Job: carry one edge of a battery tray slung under a rail cart. Two bearers share a loaded tray of about 280 kg.

The bearer spans 1180 mm between two upright steel walls and is welded to both. The tray's rim rests on it, with its underside 138 mm above the rail head. Nothing may hang lower than 40 mm. Two M8 bolts come down through the rim, 200 mm either side of mid-length. Their nuts go on from below, so there must be room for a spanner. The tray's side stands 34.5 mm inboard of the bolt line and must not be touched.

Allow twice the dead weight for rail joints. The underside is open to dust. Yearly need: 24.

Half the tray is 1.4 kN, or 2.8 kN with the shock allowance. It enters at two bolts, 1.4 kN each, 390 mm from the walls. The moment is 0.55 kN m.

An 80 × 45 × 6 mm channel in S235 has a section modulus of 22 cm³ and sees about 25 MPa. Strength is ample. The 45 mm flange is there to seat the rim and take the bolts.

With its top at 138, the channel ends 58 mm above the rail head. Its back is 25 mm from the bolt line, which leaves 9.5 mm to the tray's side. The open side faces away from the tray, so a spanner reaches the nuts under the upper flange.

The bar is sawn to 1180 mm, and two 9 mm holes are drilled in the upper flange. It is welded in and painted with the chassis.

The model, in CadQuery:

```python
"""Battery bearer. Origin: the middle of its back's outer face, 98 above the rail head; x points up, y away from the tray, z along the bearer."""

import cadquery as cq

WEB_Y = 590  # from the bearer's mid-length to each wall
CLEAR = {4: 4.5, 5: 5.5, 6: 6.6, 8: 9, 10: 11, 12: 13.5, 14: 15.5, 16: 17.5, 20: 22, 30: 33}  # ISO 273 clearance holes
BIN_BOLT = (200, 408)
BEARER_H, BEARER_W, BEARER_T, BEARER_X = 80, 45, 6, 383  # BEARER_X is where its back stands, measured from the tray's middle like BIN_BOLT


def both(*values):
    return [sign * v for v in values for sign in (1, -1)]


def channel(w, h, t):
    """Channel with its back on the x axis."""
    return (
        cq.Workplane("XY")
        .polyline([
            (-w / 2, 0), (w / 2, 0), (w / 2, h), (w / 2 - t, h),
            (w / 2 - t, t), (t - w / 2, t), (t - w / 2, h), (-w / 2, h),
        ])
        .close()
    )


def make_battery_bearer():
    return (
        channel(BEARER_H, BEARER_W, BEARER_T)
        .extrude(WEB_Y, both=True)
        .copyWorkplane(cq.Workplane("YZ", origin=(BEARER_H / 2, 0, 0)))
        .pushPoints([(BIN_BOLT[1] - BEARER_X, z) for z in both(BIN_BOLT[0])])
        .circle(CLEAR[8] / 2)
        .cutBlind(-BEARER_T)
    )


result = make_battery_bearer()
```
